A power switch in a bath's control head gives off 5 W, which must go into room air.

Datum: centre of the mounting face, which lies on the outside of an upright sheet-steel back plate, 1 mm thick. Seen from inside, x runs to the right and y up.

- Four M3 screws come through the plate from inside, at (±26, ±25).
- The switch reaches this part through a window in the plate. Its insulated metal tab, 15.2 x 20.4 mm, lies flat on the mounting face. One M3 screw holds it, at (26, 10.5).
- The face should stay near 50 °C in a 25 °C room, without a fan.
- It may stand up to 25 mm out from the plate.
- Users can touch it; splashes and wiping.
- The switch carries 230 V mains. The back plate is earthed, and this part must be earthed through it.
- 2,000 a year.

With 5 W and a rise of about 25 K, still air at roughly 10 W/m²K needs 0.02 m² of surface. Ten fins on an 80 x 60 mm base give about 0.023 m²: 5 / (10 x 0.023) = 22 K. That is an estimate to be tested.

The part is sawn from extruded 6063 bar to 60 mm, so it has one section throughout. The fins are 1.7 mm thick, stand 15 mm above a 5 mm base and run upright, with 7 mm between them for rising air. Overall it is 20 mm high.

All five M3 holes are tapped through the base. The fin pitch of 8.7 mm puts the holes at x = ±26 in the middle of a gap, so the drill breaks out between fins and never into one.

Black anodising protects it from splashes and helps it radiate. It also insulates, so the holes are tapped after anodising: the four screws from the plate then grip bare metal and earth the part. That bond is still to be measured, and may be 0.1 ohm at most.

The model, in OpenSCAD:

```openscad
// Heat sink. Stands outside the back plate with its fins upright in room air; the triac lies on it through a window

$fn = 96;

POWER_BOARD_Z = 110;
TRIAC_AT = [26, 26.5];
SINK_W = 80;
SINK_L = 60;
SINK_H = 20;
SINK_BASE = 5;
FIN_T = 1.7;
FINS = 10;
SINK_Z = 126;
SINK_SCREWS = [for (x = [-26, 26], y = [-25, 25]) [x, y]];
TRIAC_ON_SINK = [TRIAC_AT[0], TRIAC_AT[1] + POWER_BOARD_Z - SINK_Z];

eps = 0.01;

module sink_section() {
    translate([-SINK_W / 2, -SINK_BASE])
        square([SINK_W, SINK_BASE]);
    pitch = (SINK_W - FIN_T) / (FINS - 1);
    for (i = [0 : FINS - 1])
        translate([-SINK_W / 2 + i * pitch, -SINK_H])
            square([FIN_T, SINK_H]);
}

module sink() {
    difference() {
        rotate([90, 0, 0])
            linear_extrude(height = SINK_L, center = true)
                sink_section();
        for (p = concat(SINK_SCREWS, [TRIAC_ON_SINK]))
            translate([p[0], p[1], -SINK_H - eps])
                cylinder(r = 1.5, h = SINK_H + 2 * eps);
    }
}

sink();
```
